In a robot's mist chamber, four ultrasonic modules throw up fountains at 26 mm to each side of the centre both ways, and this part keeps the splashes out of the openings in the lid while the air still picks up mist. The datum is the lid's underside at its centre, with y backward: a fan blows down through a 54 mm hole at y = 28, held by four M4 screws on a 50 mm square that reach 5 mm below the lid, and mist leaves through a 50 mm hole at y = -30. The chamber is 122 mm square at the top, narrows by 4 degrees a side, and its liquid stands 63 mm below the lid. Everything is wet with disinfectant all the time; one chamber goes into each of 200 robots a year.

Two things are wanted at once: a roof over the fountains, and no short cut for the air from fan to outlet.

The roof is a plate of 76 x 114 mm, 2 mm thick, hung 18 mm under the lid and well above the liquid. It reaches 12 mm or more past the middle of each fountain, and leaves about 22 mm open on each side for air and mist.

A 2 mm wall stands across the plate between the two lid openings, from the lid down to the plate's underside. It is 117 mm wide, which just clears the narrowing chamber. Hardly any of the fan's air can cross above the plate. It has to go down at the sides, through the mist, and up again to the outlet.

Four posts of 9.5 mm hang the part from the fan's own screws, with 5 mm holes for threaded inserts, so the lid needs no more holes. PA12 printed in powder makes it in one piece, and a dip in epoxy paint seals it against the disinfectant.

CAD program (build123d, mm):

```python
"""Splash baffle. Hangs under the lid, whose underside is z = 0. The plate keeps the fountains out of fan and riser, and the wall sends the air down through the mist."""

from build123d import *

FAN_PITCH = 50
MIST_FAN_Y = 28
BAFFLE, BAFFLE_T, BAFFLE_DROP = (76, 114), 2, 18  # it covers all four fountains
TUB = 122
RISER_Y = -30
RISER_D = 50
DOWN = (Align.CENTER, Align.CENTER, Align.MAX)
SIDES = (-1, 1)


def grid(pitch, centre=(0, 0)):
    """Two or four points at that pitch round a centre."""
    return sorted({(centre[0] + sx * pitch[0] / 2, centre[1] + sy * pitch[1] / 2) for sx in SIDES for sy in SIDES})


MIST_FAN_SCREWS = grid((FAN_PITCH, FAN_PITCH), (0, MIST_FAN_Y))


def rounded(width, height, radius, z=0, x=0):
    with BuildSketch() as outline:
        with Locations((x, z)):
            RectangleRounded(width, height, radius)
    return outline.face()


with BuildPart() as baffle:
    extrude(Plane.XY.offset(-BAFFLE_DROP) * rounded(*BAFFLE, 10, 1), -BAFFLE_T)
    with Locations((0, RISER_Y + RISER_D / 2 + 3)):
        Box(TUB - 5, BAFFLE_T, BAFFLE_DROP + BAFFLE_T, align=DOWN)
    with Locations(*MIST_FAN_SCREWS):
        Cylinder(9.5 / 2, BAFFLE_DROP, align=DOWN)
        Cylinder(5 / 2, 8, align=DOWN, mode=Mode.SUBTRACT)

result = baffle.part
```
